Rain, hosepipes and elbows must stay out of the electrics at the back of our ride-on car mover, and fitters must get in quickly. Design the cover; 150 a year.

Datum: floor, centre plane, x forward from the front wall of the battery box.

- The steel body leaves an opening behind x = −252 and above z = 315. Its inner faces are at y = ±410 and x = −595, with 195 mm corners.
- A steel bulkhead at x = −276 to −266 reaches y = ±396, and the equipment behind it y = ±393.
- A steel console, 350 wide, slopes 16° down to the rear. Its face would meet x = −243 at z = 863. From that line it runs from 30 to 228 mm down the slope, with M5 threads at 55 and 195 mm, y = ±162.
- Its controls, within y = ±130, and a 90 mm column at x = −400, which passes through the console in a 97 mm hole, stay exposed.
- The battery lid's rear edge is at x = −252, z = 849, and rises.

It carries no load beyond a leaning hand.

This is a large, light skin needed 150 times a year, so an injection mould would never pay. I vacuum form it from ASA, which stands up to sun and washing, with a 3 mm wall. The sides narrow by 1.5° toward the tail, so the part leaves its mould through the open front.

The skin sits 3 mm inside the steel opening at its front edge and at the tail, and up to 8 mm in the rear corners. It reaches down to z = 295, 20 mm below the opening's edge. Water that enters the gap therefore runs down the inside of the steel, outboard of the equipment. The top lies 1 mm above the console, on foam. A window 290 mm wide and 215 mm long clears column and controls, and still laps the console by 30 mm at each side and 13 mm behind. Without the foam that joint would leak: rain on the console runs down to the window's rear edge, and would go on under the plastic and onto the electrics. The foam is soft and closed-cell, 2 mm thick and pressed to 1 mm, and is stuck under the rear and side edges of the window, flush with them. It is 10 mm wide behind and 30 mm at the sides, where the screws pass through it, so that it seals their holes too. I ask the console's designer for a bead of sealant all round the column, in a gap of up to 3.5 mm, because water will stand there. A step 15 mm long and 22 mm deep clears the battery lid.

Four M5 screws hold it. Their holes are 7 mm, because between screws 324 mm apart the plastic grows over 1 mm in a 40 °C rise. The same rise widens the 814 mm skin by 2.7 mm more than the steel, or 1.4 mm a side, so it would jam in a gap of 1 mm. The gap of 3 mm leaves 1.6 mm a side for errors of forming. The top side edges have a 22 mm radius, which lessens the thinning there. Drawn 350 mm deep, the sheet stretches to about 2.6 times its area, so a wall of 3 mm on average takes sheet about 8 mm thick.

The part in FreeCAD (millimetres):

```python
"""Rear cover."""

import math
import FreeCAD as App
import Part
from FreeCAD import Vector

SHELL_T = 5
SHELL_HALF = 415
SHELL_REAR = -600
SHELL_CORNER = 200
COVER_T, COVER_FRONT, COVER_BOTTOM, COVER_TOP, COVER_SLOPE = 3, -243, 295, 866, 16
COVER_GAP = 3  # to the steel at the sides and the tail; warmth takes up to 1.4 of it a side
COVER_FOAM = 1  # between console and cover, pressed from 2
CONSOLE_SCREWS = [(-s, y) for s in (55, 195) for y in (-162, 162)]
CONSOLE_WINDOW, WINDOW_CORNER, LID_NOTCH = (215, 145), 25, (15, 22)
SLOPE = App.Placement(Vector(COVER_FRONT, 0, COVER_TOP), App.Rotation(Vector(0, 1, 0), -COVER_SLOPE)) * App.Placement(Vector(0, 0, COVER_FOAM), App.Rotation())  # top face of the rear cover


def outline(z, *corners):
    """A wire at height z through corners (x, y); a third number rounds that corner."""
    spots, arcs, ends, edges = [Vector(c[0], c[1], z) for c in corners], [], [], []
    for k, corner in enumerate(corners):
        here, radius = spots[k], corner[2] if len(corner) > 2 else 0
        back, on = (spots[k - 1] - here).normalize(), (spots[(k + 1) % len(spots)] - here).normalize()
        half = back.getAngle(on) / 2
        ends.append((here + back * (radius / math.tan(half)), here + on * (radius / math.tan(half))))
        arc = None
        if radius:
            middle = here + (back + on).normalize() * (radius * (1 / math.sin(half) - 1))
            arc = Part.Arc(ends[k][0], middle, ends[k][1]).toShape()
        arcs.append(arc)
    for k, arc in enumerate(arcs):
        if (ends[k - 1][1] - ends[k][0]).Length > 1e-6:
            edges.append(Part.LineSegment(ends[k - 1][1], ends[k][0]).toShape())
        if arc:
            edges.append(arc)
    return Part.Wire(edges)


def cover_body(inset, past=0):
    """The rear cover's skin, moved in by inset and carried past its front and bottom edges."""
    side, rear = SHELL_HALF - SHELL_T - COVER_GAP - inset, SHELL_REAR + SHELL_T + COVER_GAP + inset
    front, draft = COVER_FRONT + past, math.tan(math.radians(1.5))
    sections = []
    for z, taper in ((COVER_BOTTOM - 60, 0), (380, 0), (520, 2), (680, 12), (COVER_TOP + 30, 34)):
        wide = lambda x: side - draft * (COVER_FRONT - x) - taper * (COVER_FRONT - x) / 900
        radius = SHELL_CORNER - SHELL_T - inset + taper / 2
        sections.append(outline(z, (front, -wide(front)), (front, wide(front)), (rear + taper, wide(rear), radius), (rear + taper, -wide(rear), radius)))
    body = Part.makeLoft(sections, True, False, False, 8)
    above = Part.makeBox(2000, 2000, 500, Vector(-1000, -1000, -inset))
    body = body.cut(above.transformed(SLOPE.toMatrix()))
    top = max(body.Faces, key=lambda f: f.CenterOfMass.z)
    body = body.makeFillet(22 - inset, [e for e in top.Edges if e.CenterOfMass.x < front - 1])
    below = Part.makeBox(2000, 2000, 100, Vector(-1000, -1000, COVER_BOTTOM - past - 100))
    return body.cut(below)


cover = cover_body(0).cut(cover_body(COVER_T, 5))

# window for the column and the console
window = Part.makeBox(2 * CONSOLE_WINDOW[0], 2 * CONSOLE_WINDOW[1], 20, Vector(-CONSOLE_WINDOW[0], -CONSOLE_WINDOW[1], -10))
window = window.makeFillet(WINDOW_CORNER, [e for e in window.Edges if abs(e.Length - 20) < 1e-6])
cutters = [window] + [Part.makeCylinder(3.5, 20, Vector(x, y, -10)) for x, y in CONSOLE_SCREWS]
# room for the lid's rear edge
cutters.append(Part.makeBox(50, 2 * SHELL_HALF, 50, Vector(-LID_NOTCH[0], -SHELL_HALF, -LID_NOTCH[1])))
for cutter in cutters:
    cover = cover.cut(cutter.transformed(SLOPE.toMatrix()))

result = cover
Part.show(result)
```
